Sixty of these covers a year close the open side of worm gear housings in a robot arm and hold one of the shaft's two bearings. Measured along the shaft from the housing's flat face, the tapered roller bearing, 40 × 68 × 19 mm, starts 19 mm inside, and the swinging arm passes 14 mm outside. The cover centres in a 134 mm bore and is held by six M5 screws on a 146 mm circle, over a shim of about 0.46 mm that sets the bearing preload; flange sealant shuts the joint. It also holds a 50 × 62 × 5 mm shaft seal, and an encoder read head on two M3 screws, 45 mm from the axis, on its inner face. The bearing loads it with up to 8 kN radially and 5 kN outward; the gear is greased, and the outside sees rain and mud.

Bearing seat, seal seat and centring rim must share one axis, so this is a turned part. I use 6061: the bearing's 8 kN over its outer ring, 68 mm across and 14.5 mm wide, is only about 8 MPa.

The bearing bore is 67.98 mm, slightly under size, so that the outer ring doesn't creep. A lip of 60 mm bore behind it takes the thrust, which comes to about 830 N for each of the six screws. The rim is 133.88 mm, an easy fit in the housing.

The flange is 158 mm across and ends 8 mm outside the housing's face, so the low screw heads stay clear of the arm. The seal sits flush in its outer face.

An annular groove, 15 mm deep between radii of 41 and 61 mm, takes out about 0.26 kg. It leaves a 12 mm web, which holds the two M3 threads, 9 mm deep, without breaking through.

The model, in CadQuery:

```python
"""Large cover. z runs outward along the shaft from the middle of the worm wheel; the housing's flat face lies at z = 44."""

import cadquery as cq

SHIM = 0.46
CLEAR = {5: 5.5}  # ISO 273 clearance holes
NIP = 0.022
EASY = 0.12
LEAD_IN = 0.5

hub, hub_half, room, r, half = 56, 25, 134, 79, 52
bearing, relief = (40, 68, 19), (41, 70, 20)
lid = half - 8  # the face that the cover lies on
reader = hub / 2 + 17  # radius of the read head's screws

cup, wide, (_, seal, thick) = bearing[1] - NIP, bearing[2], (50, 62, 5)
spigot = (room - EASY) / 2

profile = [
    (cup / 2 + LEAD_IN, hub_half),
    (spigot - 1, hub_half),
    (spigot, hub_half + 1),
    (spigot, lid + SHIM),
    (r, lid + SHIM),
    (r, half - LEAD_IN),
    (r - LEAD_IN, half),
    (seal / 2 + LEAD_IN, half),
    (seal / 2, half - LEAD_IN),
    (seal / 2, half - thick),
    (seal / 2 - 1, half - thick),
    (seal / 2 - 1, hub_half + wide),
    (cup / 2, hub_half + wide),
    (cup / 2, hub_half + LEAD_IN),
]
part = cq.Workplane("XZ").polyline(profile).close().revolve(360, (0, 0), (0, 1))

lid_bolts = (
    cq.Workplane("XY", origin=(0, 0, lid))
    .polarArray((room + 12) / 2, 30, 360, 6)
    .circle(CLEAR[5] / 2)
    .extrude(half - lid)
)
reader_screws = (
    cq.Workplane("XY", origin=(0, 0, hub_half))
    .pushPoints([(reader, 0), (-reader, 0)])
    .circle(3 / 2)
    .extrude(9)
)
ring_pocket = (
    cq.Workplane("XY", origin=(0, 0, half - 15))
    .circle(61)
    .circle(relief[0])
    .extrude(15)
)

result = part.cut(lid_bolts).cut(reader_screws).cut(ring_pocket)
```
